Inside a delivery robot this deck carries the cargo bin above the electronics. With x rearward and y sideways from the middle of the wheels, it rests on eight M6 spacers at x = -215, -65, 85 and 235, y = ±119. Eight M6 posts for the upper frame stand at (-296, ±173), (-215, ±250), (235, ±250) and (290, ±66). Two cross bars at x = -236 and 264 take M5 screws at y = ±119 and ±245. Two lid rams stand on pairs of M4 screws at (-275, ±142) and (-275, ±158), and a radar bracket on M4 screws at (-310, ±10). A cable grommet needs 25 mm at (-275, -60), and a cord boot 10 mm at (278, 0). Leads rise at y = ±275. The goods in the bin weigh 295 N, and a ram pushes with up to 600 N. Fitters must reach the electronics from above. 80 a year.

With this many mounting points in one plane, a flat laser-cut sheet does the job in one step, with no tool to pay for. I take 3 mm 5052, which stands damp without paint.

The middle is open, 472 x 200 mm, so that hands get at the electronics; the bin then needs a loose cover under it. Between this opening and the side windows runs a strip 50 mm wide on spacers 150 mm apart. If the whole 295 N stood in the middle of one span, it would see 295 x 150 / 4 / 75 = 147 MPa, still below the sheet's yield.

Six windows of 110 x 90 mm take out nearly half a kilogram. The sides are cut straight at y = ±262, which leaves the leads their way up; the ends follow the body's curve.

The ram's 600 N comes back up mainly through a post 31 mm away, so the sheet carries most of it over that short distance.

CAD program (CadQuery, mm):

```python
"""Load deck."""

import cadquery as cq

SIDES = (-1, 1)  # left, right
CLEAR = {3: 3.4, 4: 4.5, 5: 5.5, 6: 6.6, 8: 9}  # ISO 273 medium
PLATE = 3
BOLT_Y = 119
PILLAR_XS = [-215 + 150 * k for k in range(4)]
PILLARS = [(x, side * BOLT_Y) for x in PILLAR_XS for side in SIDES]
GROMMET_HOLE = 25
NOSE_X, TAIL_X, HALF_W, WIDEST_X = -358, 377, 308, 40
NOSE_R, TAIL_R, SIDE_R, CORNER_R = 1150, 850, 3000, 105
DECK_Y, DECK_GROMMET = 262, (-275, -60)
DECK_WAY_X = 14
DECK_WAY = (472, 200)
BAR_XS = (-236, 264)
BAR_SCREWS = [(x, side * y) for x in BAR_XS for side in SIDES for y in (BOLT_Y, 245)]
POSTS = [(x, side * y) for x, y in ((-296, 173), (PILLAR_XS[0], 250), (PILLAR_XS[-1], 250), (290, 66)) for side in SIDES]
HINGE_Y = 150
CLEVIS_HOLES = 16
RAM_X = -275
BOOT_X = 278
BOOT_HOLE = 10
BRACKET_HOLES = [(side * 10, 18) for side in SIDES]
RADAR_X = -328
CLEVIS_SCREWS = [(RAM_X, side * HINGE_Y + end * CLEVIS_HOLES / 2) for side in SIDES for end in SIDES]
RADAR_SCREWS = [(RADAR_X + y, -x) for x, y in BRACKET_HOLES]


def plan(inset):
    """The body's outline from above, set in by so much."""
    outline = (
        cq.Sketch()
        .push([(NOSE_X + NOSE_R, 0)])
        .circle(NOSE_R - inset)
        .push([cq.Location((TAIL_X - TAIL_R, 0, 0), (0, 0, 1), 180)])
        .circle(TAIL_R - inset, mode="i")
    )
    for side in SIDES:
        outline = outline.push([(WIDEST_X, side * (HALF_W - SIDE_R))]).circle(SIDE_R - inset, mode="i")
    return outline.reset().vertices().fillet(CORNER_R - inset).reset()


windows = (
    cq.Workplane("XY")
    .pushPoints([((x0 + x1) / 2, side * 195) for x0, x1 in zip(PILLAR_XS, PILLAR_XS[1:]) for side in SIDES])
    .rect(PILLAR_XS[1] - PILLAR_XS[0] - 40, 90)
    .extrude(PLATE)
    .edges("|Z")
    .fillet(15)
)
way = cq.Workplane("XY").center(DECK_WAY_X, 0).rect(*DECK_WAY).extrude(PLATE).edges("|Z").fillet(15)

deck = (
    cq.Workplane("XY")
    .placeSketch(plan(14).rect(1000, 2 * DECK_Y, mode="i").reset())
    .extrude(PLATE)
    .cut(windows)
    .cut(way)
    .pushPoints(CLEVIS_SCREWS + RADAR_SCREWS)
    .circle(5 / 2)
    .cutThruAll()
    .pushPoints(PILLARS + POSTS + BAR_SCREWS)
    .circle(CLEAR[6] / 2)
    .cutThruAll()
    .pushPoints([DECK_GROMMET])
    .circle(GROMMET_HOLE / 2)
    .cutThruAll()
    .pushPoints([(BOOT_X, 0)])
    .circle(BOOT_HOLE / 2)
    .cutThruAll()
)

result = deck
```
